The blade of a hand pipe cutter swings on this screw, which crosses a slotted aluminium frame. Depths in mm from the frame's near face:

- near cheek, 6.1 hole, 0 to 8.35;
- blade, 2.3 thick, 6.1 bore, 8.35 to 10.65;
- spring washer, to 11.35;
- far cheek, to a trapped M6 lock nut seated at 16.0 and 7 high.

The blade turns 80° for each cut and presses sideways with up to 4,700 N. It must turn on a smooth surface. The flat field on the near face is 17 wide. The user takes the screw out with an ordinary screwdriver to change the blade. It gets wet and gritty. Quantity: 100,000 a year.

The thread must stay clear of the blade, or it would wear the bore. It covers only the last 11 mm of the 25 mm length, so it starts at 14 mm, 3.35 mm past the blade. The tip stands 2 mm out of the nut, enough for its locking ring to grip full thread.

A plain 6 mm shank takes the side load in double shear at 4,700 / (2 × 28.3) = 83 MPa, which is low for bolt steel 23MnB4 hardened to class 10.9. Cold heading and thread rolling suit the volume, and the surface is blackened.

The truss head is 13.6 mm wide and 3.5 mm high. It spreads the clamping force on the aluminium and stays inside the flat field. Its cross recess takes a No. 3 driver.

The model, in CadQuery:

```python
"""Blade screw. Truss head, plain where the blade turns, M6 for the ISO 7040 nut."""

import cadquery as cq
from math import atan2, cos, degrees, hypot, radians, sin

SCREW = 6
SCREW_HEAD = (13.6, 3.5)
SCREW_LENGTH = 25
RECESS, RECESS_DEPTH = [(1.4, -0.65), (3.1, -0.65), (3.1, 0.65), (1.4, 0.65)], 2.4  # a wing of the cross; its floor is flat
RECESS_CONE = (2.5, 1, 3)  # takes the driver's point: radius at the top and at the floor, depth


def polar(centre, radius, angle):
    return centre[0] + radius * cos(radians(angle)), centre[1] + radius * sin(radians(angle))


def heading(a, b):
    return degrees(atan2(b[1] - a[1], b[0] - a[0]))


def recess():
    """The corners of the cross, for a No. 3 driver."""
    return [polar((0, 0), hypot(*p), heading((0, 0), p) + 90 * k) for k in range(4) for p in RECESS]


across, high = SCREW_HEAD
rim = (across / 2, 0.7)
dome = (rim[0] ** 2 + (high - rim[1]) ** 2) / (2 * (high - rim[1]))  # radius of the head's top
centre = (0, high - dome)

screw = (
    cq.Workplane("XZ")
    .polyline([(0, high), (0, -SCREW_LENGTH), (SCREW / 2 - 0.6, -SCREW_LENGTH), (SCREW / 2, 0.6 - SCREW_LENGTH),
               (SCREW / 2, 0), (across / 2, 0), rim])
    .threePointArc(polar(centre, dome, (90 + heading(centre, rim)) / 2), (0, high))
    .close()
    .revolve(360, (0, 0, 0), (0, 1, 0))
)
cross = cq.Workplane("XY", origin=(0, 0, high)).polyline(recess()).close().extrude(-RECESS_DEPTH)
point = cq.Solid.makeCone(RECESS_CONE[1], RECESS_CONE[0], RECESS_CONE[2], pnt=cq.Vector(0, 0, high - RECESS_CONE[2]))

result = screw.cut(cross).cut(cq.Workplane(obj=point))
```
